- Upper member of a side frame on a shelving cart that a robot tows.
- It joins two upright legs of 35 mm square tube, whose facing sides are 540 mm apart. Datum: midway between them, at the legs' top ends.
- A side panel's flange lies against its underside, 35 mm below the datum. Three 4.2 mm tapping screws come up through the flange at 0 and ±185 mm, 17.5 mm in from the legs' outer faces.
- The lowest shelf hangs 16 mm above the datum.
- At each end a flat steel pad, 10 mm thick, is welded to the faces of tube and leg that look into the cart. It covers the tube's last 26 mm, from 4 mm below the datum down, and takes the bolts of the arch that joins the cart's two sides.
- Load: towing and braking pull 300 N along each side frame, which is 321 mm high between the axes of its top and bottom members.
- Indoor use, wiped down often; 400 a year.

The tow tries to rack the frame into a lozenge, so the joints with the legs have to be stiff. Shared over four corners, 300 N x 321 mm / 4 gives 24 N m at each. A 35 mm square tube with 2 mm walls sees 9 MPa from that.

Strength would allow less. I keep 35 mm because the tube then lies flush with the legs on both faces and fills the height down to the panel's flange. It is welded to the legs.

The piece is S235 tube, sawn square to 540 mm, with no end preparation. Three 3.4 mm pilot holes go through one wall only, at 0 and ±185 mm. The tapping screws cut their own thread in the 2 mm wall, so no nuts are needed inside a closed tube. The holes are drilled in a jig before welding, and the tube is powder coated with its frame.

CAD program (OpenSCAD, mm):

```openscad
// Cart top tube, drawn upside down: z points down in the cart, so the pilot holes are in its underside. Origin: the middle of the tube, 17.5 below the legs' top ends.

$fn = 96;

CART_L = 610;
TUBE = 35;
TUBE_T = 2;
TUBE_R = 4;
PANEL_SCREWS = [-185, 0, 185];
eps = 0.01;

half = CART_L / 2 - TUBE;

module rounded_square(size, r) {
    offset(r = r) square(size - 2 * r, center = true);
}

// A square tube along y, centred on the origin.
module square_tube(size, length) {
    rotate([90, 0, 0])
        linear_extrude(height = length, center = true)
            difference() {
                rounded_square(size, TUBE_R);
                rounded_square(size - 2 * TUBE_T, TUBE_R - TUBE_T);
            }
}

difference() {
    square_tube(TUBE, 2 * half);
    for (y = PANEL_SCREWS)
        translate([0, y, 0]) cylinder(d = 3.4, h = TUBE / 2 + eps);  // pilots for tapping screws
}
```
